This shaft carries the pressed, idling rollers of a tube bender: one between its bearings, one overhung in front. Positions are from the middle, front positive.

- Two self-aligning bearings, 25 x 52 x 15, inner faces at ±31, with 1 mm corners. They are pressed on.
- Tube roller: 40 mm outside, 61 mm long, centred at 0; pressed on.
- Pipe roller: bore 20, from 83 to 124, bore mouth chamfered 1.2 mm; key 6 x 6 x 25 at 97.5. An M10 bolt in the shaft's end holds it.
- Provision for other rollers: key 8 x 7 x 25 at 64.
- Loads, not together: 26 kN over the middle 50 mm, or 7 kN at 106. The shaft turns under load, so bending reverses every turn.
- The rear end must stay within 65 mm of the middle.
- Yearly number: 300.

Fatigue under the overhung pipe roller decides this shaft. The load is 67.5 mm beyond the front bearing's middle: 7000 x 67.5 = 473 N m, or 308 MPa on the 25 mm seat.

It is therefore 42CrMo4, induction hardened 2 mm deep from under the tube roller to 10 mm into the nose, which leaves the end thread soft. The margin is thin, and the first shaft should be sectioned to see that the hard skin follows the keyways.

The shape avoids sharp roots. Both bearing shoulders have 1 mm radii, which the bearings' corners clear, and so does the pipe roller's shoulder. The keyway floors are rounded by 0.5 mm in the 25 mm part and 0.2 mm in the 20 mm nose. The larger radius doesn't clear a standard 8 x 7 key, whose edges are chamfered only 0.25 to 0.4 mm: the key would stand up to 0.25 mm off the floor. The radius stays, because at this keyway's rear end the pipe roller still bends the shaft with 7000 x 54.5 = 382 N m, and a smaller one would sharpen the root. The designer of the other rollers is therefore asked to supply their key with its lower edges chamfered 0.6 mm all round, which clears the radius by 0.1 mm. Of the shaft's 4 mm depth, its roundness takes 0.66 mm at the key's sides and the chamfer 0.6 mm, so they bear on 2.7 mm, less than in the roller. That is enough, as the shaft idles and the key carries little more than the bearings' friction.

The middle is 31.04 mm across. It forms the shoulders for the bearings and grips the tube roller, which keeps a 4.5 mm wall. The nose ends at 121, 3 mm inside the pipe roller, so the bolt's washer clamps the roller and not the shaft.

The model, in CadQuery:

```python
"""Centre shaft."""

import cadquery as cq

LANE = 62
PITCH = {5: 0.8, 6: 1, 8: 1.25, 10: 1.5}
BREAK = 0.5  # chamfer on turned edges
BORE = 25
STUB, SLIP, TIGHT = 20, 0.02, 0.015  # shaft ends; under size for a sliding fit; grip of a roller bearing on its k6 seat, at most
SHOULDER_Y, NOSE_Y, SHOULDER_R = 83, 121, 1  # the pipe rollers' seat
NOSE_M, NOSE_TAP, NOSE_DRILL = 10, 20, 26  # tapped hole in the front end
KEY_L, KEYWAY_R = 25, 0.5
KEYS = {BORE: (8, 7, 4, 3.3), STUB: (6, 6, 3.5, 2.8)}  # shaft: width, height, depth in the shaft, in the hub
NOSE_KEY_Y = 97.5
SPARE_KEY_Y = 64  # open keyway of the centre shaft, unused with these rollers
CENTRE_TAIL_Y = 61
CENTRE_SEAT, CENTRE_GRIP = 31, 0.04  # the centre roller's press fit, and the shoulders for the bearings, which have the same radius at their roots
KEYWAY_FLOOR_R = {BORE: KEYWAY_R, STUB: 0.2}  # round the floors of its keyways; the smaller clears a standard key's chamfer, the larger needs a key chamfered 0.6
BEARING_Y = LANE / 2


def shaft_keyway(shaft, z, floor_r):
    width, height, depth, _ = KEYS[shaft]
    return (
        cq.Workplane("YZ", origin=(shaft / 2 - depth, 0, z))
        .slot2D(KEY_L, width, 90)
        .extrude(height)
        .faces("<X")
        .edges()
        .fillet(floor_r)
    )


NOSE = (STUB - SLIP, SHOULDER_Y, NOSE_Y)
CENTRE_STEPS = [(BORE + TIGHT, -CENTRE_TAIL_Y, -BEARING_Y), (CENTRE_SEAT + CENTRE_GRIP, -BEARING_Y, BEARING_Y), (BORE + TIGHT, BEARING_Y, SHOULDER_Y), NOSE]
CENTRE_KEYS = [(STUB, NOSE_KEY_Y), (BORE, SPARE_KEY_Y)]


def stepped_shaft(steps, keyways):
    shaft = cq.Workplane("XY")
    for d, low, high in steps:
        shaft = shaft.union(cq.Workplane("XY", origin=(0, 0, low)).circle(d / 2).extrude(high - low))

    rims = [edge for face in shaft.faces("|Z").vals() for edge in face.outerWire().Edges()]
    shaft = shaft.newObject(rims).chamfer(BREAK)
    roots = [edge for face in shaft.faces("|Z").vals() for wire in face.innerWires() for edge in wire.Edges()]
    shaft = shaft.newObject(roots).fillet(SHOULDER_R)

    shaft = shaft.faces(">Z").workplane(origin=(0, 0, NOSE_Y)).hole(NOSE_M, NOSE_TAP)
    shaft = shaft.faces(">Z").workplane(origin=(0, 0, NOSE_Y)).hole(NOSE_M - PITCH[NOSE_M], NOSE_DRILL)
    for keyway in keyways:
        shaft = shaft.cut(shaft_keyway(*keyway))
    return shaft


result = stepped_shaft(CENTRE_STEPS, [(d, z, KEYWAY_FLOOR_R[d]) for d, z in CENTRE_KEYS])
```
